The forearm and hand of a desk robot in one: it holds the elbow servo and ends in something that reads as a hand and can have a 50 g prop hung on it. It need not grip.

Origin on the elbow axis at the middle of the servo's case; x toward the fingertips, +y away from the body, z along the axis. Case: x -10 to 30, y ±10, z ±20. M2 holes at (20.5, ±7) and (27.5, 0) on the output face, and at (12.5, ±7.5) and (27.5, ±7.5) on the other. The output faces forward on both arms.

A plug and its lead leave the outer side between x = 1 and 11. Discs 20 mm across and a fork with 11 mm end radius turn about the axis at both faces.

The prop should hang no more than 90 mm from the axis, to spare the shoulder. We need 600 a year, half for each arm.

Left and right arms differ only in which way round the servo's faces lie, so I make one hand that fits both. Each cheek has the holes for either face of the case, and turning the hand over changes sides. Three screws go into the output face and two into the other.

It is 1.2 mm 5052-H32, laser-cut and bent. The cheeks start at x = 12, 1 mm beyond the fork's round end, and are 40.3 mm apart so that the case slides in. The back of the hand starts at x = 27, well past the plug and its lead. Its outer face lies at y = 13.5, which leaves 2.4 mm, twice the sheet, between each cheek's hole at (27.5, 7.5) and the bend. With that face at y = 11.6 only 0.5 mm would be left, and bending would pull the hole oval.

Beyond the servo the sheet widens to 42.7 mm and splits into four fingers 6.6 mm wide. Each bends by 43° and then by 47°, so the tips hook inward. They end 80 mm from the axis. With the palm down a loop would slide off them, so the prop is tied through the 8.5 mm hole behind the fingers. Even at one fingertip, which lies 14.5 mm beyond its root and 20 mm inward, it would give at most 0.49 N x 24.7 mm / 1.58 mm³ = 7.7 MPa at its root, whichever way the arm points. Each cheek runs on into a thumb.

The part in build123d (millimetres):

```python
"""Hand."""

from build123d import *

T = 1.2
BEND_R = 1.2
SETBACK = T + BEND_R
M2_CLEAR = 2.2
M2_WIDE = 2.4  # where a bend lies between two rows of screws
CORNER_R = 1
CASE_TOP, CASE_BACK = 19, -21
SEAT_PLAY = 0.3  # behind a servo that sits between two bent cheeks; the screws draw it shut
SEAT_BACK = CASE_BACK - SEAT_PLAY
SEAT_H = CASE_TOP - SEAT_BACK
TOP_HOLES = [(20.5, -7), (20.5, 7), (27.5, 0)]
BACK_HOLES = [(12.5, -7.5), (12.5, 7.5), (27.5, -7.5), (27.5, 7.5)]  # M2 on a 15 mm square
KNEE_BACK_HOLES = HIP_BACK_HOLES = HAND_BACK_HOLES = BACK_HOLES[2:]
HAND_FROM, HAND_OUTER, HAND_INNER = 12, 13.5, -10  # the outer face keeps the bends 2 T from the cheeks' holes
PALM_FROM, CHEEK_TO, KNUCKLE = 27, 47.5, 65.5
THUMB_W, THUMB_ROOT, THUMB_TIP = 8, 42, 61.5
PALM_WINDOW = [(31, -9), (42.5, -9), (50.5, 0), (42.5, 9), (31, 9)]
PALM_HOLE, PALM_HOLE_D = 58.5, 8.5
FINGERS, FINGER_W, FINGER_L, FINGERTIP_L, FINGER_ANGLE = 4, 6.6, 16.5, 7, 43


def fold(flat, start, end, angle=90):
    """Bends the sheet that lies on a plane along its edge from start to end, with the metal on the left, up for a positive angle.
    Gives the flange's plane: zero in the middle of the edge where the bend ends, y out along the flange."""
    a, b = flat.from_local_coords(start), flat.from_local_coords(end)
    middle, along, up = (a + b) / 2, (a - b).normalized(), flat.z_dir
    pivot = Axis(middle + up * (SETBACK if angle > 0 else -BEND_R), along if angle > 0 else -along)
    edge = Face(Wire.make_polygon([a, b, b + up * T, a + up * T]))
    add(Solid.revolve(edge, abs(angle), pivot))
    centre = pivot.position + (middle - pivot.position).rotate(pivot.located(Pos(-pivot.position)), abs(angle))
    return Plane(centre, x_dir=along, z_dir=up.rotate(Axis((0, 0, 0), along), angle))


def outline(*points):
    """A face from its corners, whichever way round they run."""
    twice_area = sum(a[0] * b[1] - a[1] * b[0] for a, b in zip(points, points[1:] + points[:1]))
    return Face(Wire.make_polygon(points if twice_area > 0 else points[::-1]))


def span(x0, x1, y0, y1):
    return outline((x0, y0), (x1, y0), (x1, y1), (x0, y1))


def holes(places, d=M2_CLEAR):
    with Locations(*places):
        Circle(d / 2, mode=Mode.SUBTRACT)


def flange(plane, width, height):
    """A plain flange with its two free corners rounded."""
    with BuildSketch(plane) as tab:
        Rectangle(width, height, align=(Align.CENTER, Align.MIN))
        fillet(tab.vertices().group_by(Axis.Y)[-1], CORNER_R)
    extrude(tab.sketch, amount=T)


palm = Plane((0, HAND_OUTER, 0), x_dir=(1, 0, 0), z_dir=(0, -1, 0))
half, full = SEAT_H / 2 - BEND_R, SEAT_H / 2 + T
root = HAND_OUTER - SETBACK
finger_pitch = (2 * full - FINGER_W) / (FINGERS - 1)
with BuildPart() as hand:
    with BuildSketch(palm):
        add(span(PALM_FROM, KNUCKLE, -half, half))
        add(span(CHEEK_TO + T, KNUCKLE, -full, full))
        add(outline(*PALM_WINDOW), mode=Mode.SUBTRACT)
        holes([(PALM_HOLE, 0)], PALM_HOLE_D)
    extrude(amount=T)
    fold(palm, (PALM_FROM, -half), (CHEEK_TO, -half))
    fold(palm, (CHEEK_TO, half), (PALM_FROM, half))
    with BuildSketch(Plane.XY.offset(SEAT_H / 2), Plane.XY.offset(-full)) as cheek:
        add(outline((HAND_FROM, HAND_INNER), (THUMB_TIP - THUMB_W / 2, HAND_INNER), (THUMB_TIP - THUMB_W / 2, HAND_INNER + THUMB_W),
                    (THUMB_ROOT, HAND_INNER + THUMB_W), (CHEEK_TO, root - 2), (CHEEK_TO, root),
                    (HAND_FROM, root)))
        fillet(cheek.vertices().group_by(Axis.X)[0], CORNER_R)
        with Locations((THUMB_TIP - THUMB_W / 2, HAND_INNER + THUMB_W / 2)):
            Circle(THUMB_W / 2)
        holes(TOP_HOLES + HAND_BACK_HOLES, M2_WIDE)
    extrude(amount=T)
    for k in range(FINGERS):
        edge = -full + k * finger_pitch
        finger = fold(palm, (KNUCKLE, edge), (KNUCKLE, edge + FINGER_W), FINGER_ANGLE)
        with BuildSketch(finger):
            Rectangle(FINGER_W, FINGER_L, align=(Align.CENTER, Align.MIN))
        extrude(amount=T)
        flange(fold(finger, (FINGER_W / 2, FINGER_L), (-FINGER_W / 2, FINGER_L), 90 - FINGER_ANGLE), FINGER_W, FINGERTIP_L)

result = hand.part
```
